Two equal rotors turn in opposite directions in a vacuum pump and carry gas round without touching. Design one that serves on either shaft.

- Chamber: two bores of radius 83.55, 116 apart, 300 long between flat ends.
- Gears keep the pair at 1:1, 90° apart, at 2900 rpm.
- The rotors may run 60 K hotter than the casing. Gaps must stay between 0.1 and 0.8.
- Together they sweep at least 5.5 L a turn.
- Shaft: two ground lands of 42.04, from 10.9 to 89.9 and from 209.9 to the far end, measured from the rotor's gear-end face. A collar of 48 has its seat 7.85 inside that face.
- Peak torque is 29 N m.
- The gas is dry and clean; no oil or paint may touch it.
- 600 a year.

With two lobes, circular tips and waists generated by the other rotor's tips, the pair sweeps about 6.25 L a turn. Each profile is cut back by 0.2, which leaves 0.4 between lobes.

The tips reach 83.3, 0.25 short of the bore. Heating by 60 K adds 83.3 × 11.5e-6 × 60 = 0.06. The length is 299.5; it grows 0.21 and leaves 0.29 to share between the ends.

Ductile iron is cast with a 45 core through each lobe. The two holes save 6.8 kg a rotor and leave 7.8 of iron at the tip. Bore, flanks and ends are then machined, and the rotor is balanced.

The bore is 42, so the shaft's lands give 0.04 of shrink. The thinnest iron round these lands, toward the lobe cores, is 9.5. The fit carries over 1000 N m, so no key is needed, and the section stays the same on both sides of its axis. A recess of 52 takes the shaft's collar.

CAD program (build123d, mm):

```python
"""Rotor. It has no keyway, and so is the same on both sides of its axis; the shrink fit carries over 1000 N m, against the motor's 29."""

from math import cos, radians, sin, sqrt
from build123d import *

GEAR, DRIVE = -1, 1  # names for the rotor's two ends; the gear end lies at z = 0
CENTRES = 116
HALF = CENTRES / 2
CASING_END = 150
CHAMFER = 1
TIP_R = 83.5
LOBE_GAP = 0.4
END_GAP = {GEAR: 0.15, DRIVE: 0.35}
ROTOR_L = 2 * CASING_END - sum(END_GAP.values())
LOBE_HOLE, LOBE_HOLE_AT = 45, 53
DRILL_POINT = 0.3
ROTOR_SEAT = 42
STOP_L = 8
STOP_ROOM = 52
STOP_SINK = STOP_L - END_GAP[GEAR]


def polar(r, angle, about=(0, 0)):
    return (about[0] + r * cos(radians(angle)), about[1] + r * sin(radians(angle)))


def outline(points, plane=Plane.XY):
    """A closed outline; a third number rounds that corner, or chamfers it if it is negative."""
    with BuildSketch() as sketch:
        with BuildLine():
            Polyline(*[p[:2] for p in points], close=True)
        make_face()
        for u, v, size in (p for p in points if len(p) > 2):
            corner = sketch.vertices().sort_by_distance((u, v, 0))[0]
            if size > 0:
                fillet(corner, size)
            else:
                chamfer(corner, -size)
    return plane * sketch.face()


def half_section(points):
    """A sketch of (radius, z), to revolve about Z."""
    return outline(points, Plane.XZ)


def turned(points):
    """A round boss or cutter, to be placed on a piece."""
    with BuildPart() as part:
        revolve(half_section(points))
    return part.part


def placed(tool, faces, places):
    """Copies at places on one face, or on each of several."""
    return [face * Pos(*p) * tool for face in ([faces] if isinstance(faces, Plane) else faces) for p in places]


def cut(tools):
    add(tools, mode=Mode.SUBTRACT)


def drill(faces, places, d, depth, point=False, counterbore=None):
    """Holes from a face into the piece behind it; a blind one ends flat, or in the drill's point if point is set. counterbore: (diameter, depth)."""
    mouth = [(counterbore[0] / 2, 0), (counterbore[0] / 2, -counterbore[1]), (d / 2, -counterbore[1])] if counterbore else [(d / 2, 0)]
    cut(placed(turned([(0, 0), *mouth, (d / 2, -depth), (0, -depth - DRILL_POINT * d * point)]), faces, places))


UNDERSIDE = Plane((0, 0, 0), x_dir=(1, 0, 0), z_dir=(0, 0, -1))
MIDDLE = [(0, 0)]


def rotor_section(less=LOBE_GAP / 2):
    """Circular tips, and the waists that the other rotor's tips generate, less half the gap."""
    centre = (TIP_R**2 - HALF**2) / (2 * TIP_R - sqrt(2) * HALF)
    lobe, waist = TIP_R - centre, []
    for angle in range(45, 136, 3):
        pitch_point = Vector(*polar(HALF, angle))
        other = pitch_point * 2 + Vector(*polar(centre, 2 * angle + 90))
        waist.append(other + (pitch_point - other).normalized() * (lobe + less))
    with BuildSketch() as sketch:
        with BuildLine():
            for side in (1, -1):
                Spline(*[p * side for p in waist])
                ThreePointArc(waist[-1] * side, (-side * (TIP_R - less), 0), waist[0] * -side)
        make_face()
    return sketch.face()


with BuildPart() as part:
    with BuildSketch():
        add(rotor_section())
        Circle(ROTOR_SEAT / 2, mode=Mode.SUBTRACT)
        with Locations((-LOBE_HOLE_AT, 0), (LOBE_HOLE_AT, 0)):
            Circle(LOBE_HOLE / 2, mode=Mode.SUBTRACT)
    extrude(amount=ROTOR_L)
    drill(UNDERSIDE, MIDDLE, STOP_ROOM, STOP_SINK)  # it is shrunk on against the shaft's collar
    chamfer(part.edges().filter_by(GeomType.CIRCLE).group_by(SortBy.RADIUS)[0].sort_by(Axis.Z)[0], CHAMFER)

result = part.part
```
